The left wheel of a robot vacuum is driven from a greased gear case that swings by 5 degrees; this is the half beside the wheel, through which the axle passes out. With the axle in the joint plane as datum (x forward, y up, z outward), the wheel starts at z 15.8, a 4 x 8 x 4 mm bush sits at z 10.1 on a 3.95 mm axle, a 30 mm gear turns at z 4.8 to 9.6, a second gear's hub ends at z 10 on a 3 mm pin at (-14.5, 12.6) that reaches z 12, and a 24.4 mm motor lies along x behind x -26 with a 24.6 mm square plate, 0.91 mm thick, on its face. The other half has a lip 1.2 mm high, set 1.1 mm inside the outline, and holes for 2.2 mm screws at (9.5, 18), (17.6, -10.2) and (-33, 17.6); bearings of 6.2 mm lie at (-45, -11), z 15.3 to 19, a spring pulls with 4.3 N at (-45, 33), the tyre brings 5.6 N and 0.3 N m, and 50,000 a year are needed.

The wheel turns right beside this half, so depth decides its form. The ABS shell is 14.6 mm deep with 2 mm walls, and beside the wheel only the bush's boss stands higher, at z 15.3, which leaves 0.5 mm. The bush is pressed into a 7.96 mm seat from inside the case. Beyond it the axle leaves through a hole 0.6 mm wider than itself, so that only the bronze carries it.

The gear pin slides into a 3.05 mm hole. It is fixed in the other half, and a second tight seat would make the case hard to close. The boss ends at z 10.2, 0.2 mm from the gear's hub.

A rebate 1.3 mm deep takes the other half's lip and leaves a 1 mm outer edge, which covers the joint against dust. Half a motor cradle, two ribs for the plate, a trunnion of 6 mm and half the spring's lug complete the case. The screw ears are only 2.5 mm high, so a 9.5 mm screw keeps 7 mm for its thread beyond them.

CAD program (build123d, mm):

```python
"""Outer case left. It is drawn with z outward and mirrored at the end, so that in the result outward is -z."""

from functools import cache
from math import atan2, degrees, radians, sqrt, tan
from build123d import *

WALL = 2
DRAFT = 1
RIB_DRAFT = 0.6
ROUND, RIB_ROUND = WALL / 2, WALL / 4  # inside corners between walls, and at the roots of ribs
PIVOT_BACK = 45
PIVOT_DOWN = 11
MODULE = 0.6
WORM_WHEEL_TEETH = 30
FINAL_MODULE = 0.8
PINION_TEETH = 12
FINAL_TEETH = 36
WORM_D = 7.2
COMPOUND_UP = (WORM_D + MODULE * WORM_WHEEL_TEETH) / 2
COMPOUND_BACK = sqrt((FINAL_MODULE * (PINION_TEETH + FINAL_TEETH) / 2) ** 2 - COMPOUND_UP**2)
MOTOR_BACK = 26
PLATE_T = 0.91
CASE_HALF, CASE_TAIL, CASE_GEAR_R, CASE_COMPOUND_R, CASE_MOTOR_HALF = 14.6, 50, 17.8, 12.4, 15
MOTOR_SEAT_D = 24.5
CASE_EARS = [(9.5, 18), (17.6, -10.2), (-33, 17.6)]
TRUNNION_D, TRUNNION_END = 6, 19
LUG_UP, LUG_HALF = 33, 4
AXLE_D = 3.95
BUSH_Z = 10.1


def rect(x0, x1, y0, y1, r=0):
    with BuildSketch() as s:
        with Locations(((x0 + x1) / 2, (y0 + y1) / 2)):
            RectangleRounded(x1 - x0, y1 - y0, r) if r else Rectangle(x1 - x0, y1 - y0)
    return s.sketch


def outline(points, r=0, grow=0):
    with BuildSketch() as s:
        with BuildLine():
            Polyline(*points, close=True)
        make_face()
        if grow:
            offset(amount=grow, kind=Kind.INTERSECTION)
        if r:
            fillet(s.vertices(), r)
    return s.sketch


def prism(sketch, z0, z1, draft=DRAFT):
    """The sketch at z0, drawn in by the draft on its way to z1."""
    way = (0, 0, 1 if z1 > z0 else -1)
    with BuildPart() as p:
        extrude(sketch, abs(z1 - z0), dir=way)
    sides = [f for f in p.faces() if abs(f.normal_at().Z) < 0.5]
    return Pos(0, 0, z0) * (p.solid().draft(sides, Plane((0, 0, 0), z_dir=way), draft) if draft else p.part)


def block(x0, x1, y0, y1, z0, z1, r=0, draft=DRAFT):
    return prism(rect(x0, x1, y0, y1, r), z0, z1, draft)


def post(at, d, z0, z1, draft=RIB_DRAFT):
    """A boss or a core pin: d across at z0, drafted toward z1."""
    high = abs(z1 - z0)
    tip = d / 2 - high * tan(radians(draft))
    radii = (d / 2, tip) if z1 > z0 else (tip, d / 2)
    return Pos(*at, min(z0, z1)) * (Solid.make_cone(*radii, high) if draft else Solid.make_cylinder(d / 2, high))


def bore(at, d, z0, z1, lead=0.3, draft=0):
    """A hole with a lead-in chamfer at its mouth, z0."""
    way = 1 if z1 > z0 else -1
    tip = d / 2 - abs(z1 - z0) * tan(radians(draft))
    return Pos(*at) * turned([(0, z0), (d / 2 + lead, z0), (d / 2, z0 + way * lead), (tip, z1), (0, z1)])


def turned(points, angles=(0, 360), rounds=()):
    """A profile (r, z) turned about Z. rounds: (corner, radius)."""
    with BuildPart() as p:
        with BuildSketch(Plane.XZ) as s:
            add(outline(points))
            for corner, radius in rounds:
                fillet(s.vertices().sort_by_distance((*corner, 0))[0], radius)
        revolve(axis=Axis.Z, revolution_arc=angles[1] - angles[0])
    return Rot(0, 0, angles[0]) * p.part


def along_x(sketch, x0, x1):
    """A sketch in y and z, drawn from x0 to x1."""
    return Plane.YZ * prism(sketch, x0, x1, 0)


def disc(at, d):
    with BuildSketch() as s:
        with Locations(at):
            Circle(d / 2)
    return s.sketch


def level(shape, z):
    """The edges that lie at that height."""
    return shape.edges().filter_by(lambda edge: all(abs((edge @ t).Z - z) < 0.01 for t in (0, 0.3, 1)))


def rounded(shape, z, r):
    """The shape with its edges at that height rounded."""
    return shape.solid().fillet(r, level(shape, z))


def rooted(shape, z, r=ROUND):
    """A wall or boss with a fillet round its root, where it grows from a face at the height z."""
    way = 1 if shape.center().Z > z else -1
    ground = block(-200, 200, -200, 200, z, z - way * 0.3, draft=0)
    grown = (shape + ground).solid()
    grown = grown.fillet(r, level(grown, z).filter_by_position(Axis.X, -199, 199).filter_by_position(Axis.Y, -199, 199))
    return grown - [Solid.extrude(face, (0, 0, -way)) for face in grown.faces().filter_by(Plane.XY) if abs(face.center().Z - z) < 0.001]


def cut(shapes):
    add(shapes, mode=Mode.SUBTRACT)


COMPOUND_AT = (-COMPOUND_BACK, COMPOUND_UP)


def case_form(inset, z0, z1, draft=DRAFT, edge=0):
    """The rooms of the two gears and the motor, with the edge at z1 rounded."""
    with BuildPart() as form:
        for room in (post((0, 0), 2 * (CASE_GEAR_R - inset), z0, z1, draft), post(COMPOUND_AT, 2 * (CASE_COMPOUND_R - inset), z0, z1, draft),
                     block(inset - CASE_TAIL, -4, inset - CASE_MOTOR_HALF, CASE_MOTOR_HALF - inset, z0, z1, 3.5 - inset, draft)):
            add(rounded(room, z1, edge) if edge else room)
    return form.part


def ear(at, z1):
    """A screw ear, drawn out toward the wall that it stands on."""
    x, y = at
    toward = -90 if x < -CASE_GEAR_R else degrees(atan2(-y, -x))
    return Location((x, y, 0), (0, 0, toward)) * block(-2.7, 4, -2.7, 2.7, 0, z1, 2.4)


def case_half(ear_high, pin_boss_z):
    """What both halves share, drawn as the half at +Z."""
    inner = CASE_HALF - WALL
    plate = -MOTOR_BACK
    with BuildPart() as case:
        add(case_form(0, 0, CASE_HALF, edge=ROUND + WALL))
        add([ear(at, ear_high) for at in CASE_EARS])
        add(block(-PIVOT_BACK - LUG_HALF, -PIVOT_BACK + LUG_HALF, CASE_MOTOR_HALF - 1, LUG_UP + 3, 0, 1.4, 1.5, 0))  # the spring's lug
        cut(case_form(WALL, 0, inner, edge=ROUND))
        # the motor's cradle and the ribs that trap its plate
        add(block(plate - 1.6, plate, -CASE_MOTOR_HALF + 1, CASE_MOTOR_HALF - 1, inner + 0.5, 0, draft=0.5))
        for side in (1, -1):
            y = side * (CASE_MOTOR_HALF - 3.4)
            add(block(plate + PLATE_T + 0.15, plate + PLATE_T + 1.55, y - 2.4, y + 2.4, inner + 0.5, 5, draft=0.5))
        cut(along_x(disc((0, 0), MOTOR_SEAT_D), -CASE_TAIL - 1, plate + 0.1))
        add(rooted(post((0, 0), 11.6, CASE_HALF + 0.7, BUSH_Z), inner, RIB_ROUND))
        cut([post((0, 0), 7.96, BUSH_Z, BUSH_Z + 4, 0), post((0, 0), 8.5, BUSH_Z, BUSH_Z + 1.3, 12)])  # the bush's seat and its lead-in
        add(post(COMPOUND_AT, 6.4, inner + 0.5, pin_boss_z))
        add(post((-PIVOT_BACK, -PIVOT_DOWN), TRUNNION_D, CASE_HALF - 1.5, TRUNNION_END, 0.5))
        chamfer(case.edges().group_by(Axis.Z)[-1], 0.3)
        cut(post((-PIVOT_BACK, -PIVOT_DOWN), 2.8, TRUNNION_END + 0.1, CASE_HALF))
        cut(post((-PIVOT_BACK, LUG_UP), 2.4, -1, 2, 0))
    return case.part


@cache
def make_outer_case_right():
    with BuildPart() as case:
        add(case_half(2.5, 10.2))
        cut(case_form(1, 0, 1.3, 0) - along_x(disc((0, 0), MOTOR_SEAT_D), -MOTOR_BACK - 2, -MOTOR_BACK))  # the lapped joint's rebate
        cut(post((0, 0), AXLE_D + 0.6, BUSH_Z, CASE_HALF + 1, 0))
        cut(bore(COMPOUND_AT, 3.05, 10.2, 13))
        cut([post(at, 2.4, -1, 3, 0) for at in CASE_EARS])
    return case.part


with BuildPart() as case:
    add(make_outer_case_right())
    mirror(about=Plane.XY, mode=Mode.REPLACE)

result = case.part
```
